- Job: floor of a 590 g racing quadcopter; ties side rails, legs, camera and battery together. 3,000 a year.
- Datum: plan centre, nose −y. Every (x,y) in mm also applies at −x.
- M2 bolts from above need threads at (33.4,−70.8), (33.4,−89.3), (30,42), (29.2,−95), (22.5,60.5), (9,−79).
- M2 screws pass from below at (25.3,−83.3), (23.4,−49), (22.2,27), and into legs at x 23.6 and 28.8, y −61.9 and 52.8.
- Rail pegs, 2.8 diameter: (23.4,−93), (24.6,36).
- Legs, 9.2 wide, drop past the edge at x 33.6, with a 2 mm radius in the corner at the plate's level.
- Battery 34 wide, held by a 12 mm strap at y −20.
- A slim key must reach screws above (7,−22).
- Headlamps stand at y −100. Tail-lamp keys reach in to y 64.3.
- Landing: 14.5 N on each of two feet, 74 mm from centre.

This is a flat part with many holes, so I rout it from 2 mm phenolic laminate; the rails above give the floor its depth. Laminate this thin holds an M2 thread badly, so the bolts get 3.0 mm holes for knurled press nuts. Screws that only pass through get 2.2 mm.

The pegs are 129 mm apart. A round 2.9 mm hole fixes each rail in front, and a slot 4.9 mm long behind takes up moulding shrinkage.

Beside each leg the edge steps in to x = 31.6, just where the leg's 2 mm corner radius begins. Behind the rear legs it stops at y = 64, clear of the lamp keys.

The strap passes two slots, 15 x 2.6 mm, close against the pack, with 2.3 mm of plate left outside them. Two windows, 24 x 24 and 20 x 14 mm, save about 2.4 g. Two 3.2 mm holes admit the key. There are also two long slots at x = ±12.5.

The model, in FreeCAD:

```python
"""Bottom plate."""

import math

import FreeCAD as App
import Part
from FreeCAD import Vector

PLATE_T = 2
M2_CLEAR = 2.2
PEG_HOLE = 2.9
RAIL_PEGS = [(23.4, -93), (24.6, 36)]
NUT_HOLE = 3
CUTTER_R = 1.3  # inside corners of routed plates
ROOT_BOLTS = [(33.4, -70.8), (33.4, -89.3), (30, 42)]
FOOT_BOLT, TAIL_BOLT = (29.2, -95), (22.5, 60.5)
POD_SCREWS, WALL_SCREW = [(25.3, -83.3), (23.4, -49)], (22.2, 27)
OSD_SCREW = (7, -22)
KEY_WAY = 3.2
PLATE = [(18.4, -86.6, 3), (18.4, -99.6, 1), (36.4, -99.6, 1), (36.4, -67.2, 1.5), (31.6, -66.9, CUTTER_R), (31.6, -56, 3), (23.6, -42, 5),
         (21, -39, 3), (21, 1, 3), (24, 4, 3),
         (24, 23, 3), (32, 29, 3), (35.4, 35, 3), (33.2, 44.4, 3), (31.6, 47, 3), (31.6, 64, 1), (20, 64, 1), (17.6, 61.4, CUTTER_R), (13, 65.2, 2)]
PLATE_WINDOWS = [(-56, 24, 24), (28, 20, 14)]  # y, width, length
PLATE_SLOT = (12.5, -18, 2.6, 38)  # x, y, width, length
STRAP_Y = -20
STRAP_W = 12
STRAP_RECESS = 0.5
RAIL_IN = 18.2
FRONT_LEG_Y = -61.9
REAR_LEG_Y = 52.8
LEG_SCREWS = [23.6, 28.8]
BRACKET_BOLT = (9, -79)
SIDES = (1, -1)


def both(points):
    """The points and their mirror images on the right side."""
    return [(s * p[0], *p[1:]) for p in points for s in SIDES]


def whole(half):
    """A symmetric outline from its left half."""
    return [*half, *[(-p[0], *p[1:]) for p in half[::-1] if p[0]]]


def profile(points):
    """A face through (x, y) corners; a third number rounds its corner."""
    corners = []
    for i, (x, y, *radius) in enumerate(points):
        corner = Vector(x, y, 0)
        if not radius:
            corners.append((corner,))
            continue
        before, after = points[i - 1], points[(i + 1) % len(points)]
        u = (Vector(before[0], before[1], 0) - corner).normalize()
        v = (Vector(after[0], after[1], 0) - corner).normalize()
        half_angle = u.getAngle(v) / 2
        setback = radius[0] / math.tan(half_angle)
        depth = radius[0] / math.sin(half_angle) - radius[0]
        middle = corner + (u + v).normalize() * depth
        corners.append((corner + u * setback, middle, corner + v * setback))
    edges = []
    for i, corner in enumerate(corners):
        if len(corner) == 3:
            edges.append(Part.Arc(*corner).toShape())
        edges.append(Part.LineSegment(corner[-1], corners[(i + 1) % len(corners)][0]).toShape())
    return Part.Face(Part.Wire(edges))


def slot(x, y, width, length):
    """A face with round ends, long in y."""
    r = width / 2
    h = length / 2 - r
    a, b = Vector(x + r, y - h, 0), Vector(x + r, y + h, 0)
    c, d = Vector(x - r, y + h, 0), Vector(x - r, y - h, 0)
    return Part.Face(Part.Wire([
        Part.LineSegment(a, b).toShape(),
        Part.Arc(b, Vector(x, y + h + r, 0), c).toShape(),
        Part.LineSegment(c, d).toShape(),
        Part.Arc(d, Vector(x, y - h - r, 0), a).toShape(),
    ]))


FRAME_NUTS = [*ROOT_BOLTS, FOOT_BOLT, TAIL_BOLT, BRACKET_BOLT]
LEG_HOLES = [(x, y) for y in (FRONT_LEG_Y, REAR_LEG_Y) for x in LEG_SCREWS]

up = Vector(0, 0, PLATE_T)
plate = profile(whole(PLATE)).extrude(up)

openings = []
for y, width, length in PLATE_WINDOWS:
    w, h = width / 2, length / 2
    openings.append(profile([(-w, y - h, 3), (w, y - h, 3), (w, y + h, 3), (-w, y + h, 3)]))
for x, y, width, length in both([PLATE_SLOT]):
    openings.append(slot(x, y, width, length))
for x, y in both([(RAIL_IN + STRAP_RECESS - PLATE_SLOT[2] / 2, STRAP_Y)]):
    openings.append(slot(x, y, PLATE_SLOT[2], STRAP_W + 3))  # for the battery strap
for x, y in both(RAIL_PEGS[1:]):
    openings.append(slot(x, y, PEG_HOLE, PEG_HOLE + 2))
cutters = [face.extrude(up) for face in openings]

for holes, d in (([*POD_SCREWS, WALL_SCREW, *LEG_HOLES], M2_CLEAR), (FRAME_NUTS, NUT_HOLE), (RAIL_PEGS[:1], PEG_HOLE)):
    for x, y in both(holes):
        cutters.append(Part.makeCylinder(d / 2, PLATE_T, Vector(x, y, 0)))
for x, y in both([OSD_SCREW]):  # for the key to the overlay board's screws
    cutters.append(Part.makeCylinder(KEY_WAY / 2, PLATE_T, Vector(x, y, 0)))

result = plate.cut(cutters)
Part.show(result)
```
